The upright inner legs of a brick clamp's jaws are built up from three plates: a front flange, a web and a rear flange. Yours is the rear flange.

Datum is the foot of the leg's front face. The leg stands on a rail, a tube 50 mm deep with its corners rounded to 9 mm, and ends under a top plate 610 mm higher. Its overall depth is 50 mm at the foot and 120 mm at the top. The web is 8 mm thick and runs up the middle. The front flange is 60 mm wide and 10 mm thick.

The pack pushes the foot of the leg outward with 10 kN, at 80 mm below the datum. This happens some 330,000 times in the clamp's life. Each clamp has four of these legs, so plan for 160 pieces a year.

When the pack pushes the foot outward, the rear flange is in compression. At the top the moment is 10 kN × 690 mm = 6.9 kNm, and the flanges' middles are 110 mm apart, so the force is 63 kN. A strip of 60 × 10 mm takes that at 105 MPa with the web left out of account.

It stands out 26 mm either side of the web, only 2.6 times its thickness, so it won't buckle locally.

The leg gains 70 mm of depth over 610 mm, so the strip leans by 6.5° and is 614 mm long. I leave its ends square: at the top the lean opens a wedge of about 1 mm, which the weld fills. At the foot the rail's rounded corner falls away under the strip and leaves a groove about 7 mm deep at the rear face, which must be filled with weld too. It is laser cut from S355.

The part in CadQuery (millimetres):

```python
"""Leg back, drawn flat: the origin is the middle of its own foot, +y runs up the leg and z through the thickness."""

from math import atan, cos
import cadquery as cq

CORE_H = 60
JAW_RAIL_W, JAW_RAIL_H = 50, 50
leg_w = 60
leg_t = 10
leg_top_depth = 120
leg_high = 720
leg_foot_depth, leg_low = JAW_RAIL_W, CORE_H + JAW_RAIL_H  # the flanges stand over the rail's walls
leg_h = leg_high - leg_low
leg_taper = atan((leg_top_depth - leg_foot_depth) / leg_h)
back_len = leg_h / cos(leg_taper)

result = cq.Workplane("XY").box(leg_w, back_len, leg_t, centered=(True, False, True))
```
